Two cable pulleys in each window regulator need an axle, 60,000 a year in all. The axle is held at one end only, in a steel bracket 1.9 mm thick with a 5.2 mm hole.

Measured from the bracket's face, a guide's floor takes the first 2 mm and the pulley follows, 5.6 mm wide. The pulley should have 0.2 mm of play at each side. Both have 8 mm bores, and the pulley must turn freely and not come off. Behind the bracket there are 3.7 mm to the door panel.

The cable loads the pulley's middle, 5 mm from the bracket, with up to 690 N when the motor stalls. The inside of the door is wet.

With one end free and the other in thin sheet, a shoulder rivet does the whole job in one piece. I have it cold headed in soft C10C steel, which also lets the tail be riveted without cracking, and zinc plated.

The journal is 7.7 mm, 0.3 under the bores, and 8.0 mm long: floor, pulley and two plays of 0.2. A 12 × 2 mm head keeps the pulley on. The tail fills the 5.2 mm hole and is set to a head 8 mm across and 1.3 mm high, well clear of the panel.

The load bends the pin with 690 × 5 = 3.5 N m. The journal sees 77 MPa. The tail alone would see 250 MPa, about what this steel bears, so the shoulder has to sit tight on the sheet and carry part of it. The quality of the riveting matters here, and I would test it under repeated stalls.

The part in CadQuery (millimetres):

```python
"""Pulley pin."""

import cadquery as cq

PLAY, RUN_PLAY = 0.2, 0.3  # at each side of the pulley, and across its bore on the pin
SHEET = 1.9  # thickness of the bracket
PULLEY_W = 5.6
PULLEY_BORE = 8
PIN_D, PIN_HEAD, PIN_TAIL, PIN_SET = PULLEY_BORE - RUN_PLAY, (12, 2), 5.2, (8, 1.3)
GUIDE_T = 2
PIN_L = GUIDE_T + PULLEY_W + 2 * PLAY

# pin and head, then the shank and the set tail below
part = (
    cq.Workplane("XY")
    .circle(PIN_D / 2).extrude(PIN_L)
    .faces(">Z").workplane().circle(PIN_HEAD[0] / 2).extrude(PIN_HEAD[1])
    .faces("<Z").workplane().circle(PIN_TAIL / 2).extrude(SHEET)
    .faces("<Z").workplane().circle(PIN_SET[0] / 2).extrude(PIN_SET[1])
)

# rim of the head, rim of the tail, and the corner under the head
under_head = cq.selectors.BoxSelector(
    (-PIN_D, -PIN_D, PIN_L - 0.1), (PIN_D, PIN_D, PIN_L + 0.1), boundingbox=True
)
part = part.faces(">Z").edges().fillet(0.5)
part = part.faces("<Z").edges().fillet(0.8)
part = part.edges(under_head).edges(cq.selectors.RadiusNthSelector(0)).fillet(0.2)

result = part
```
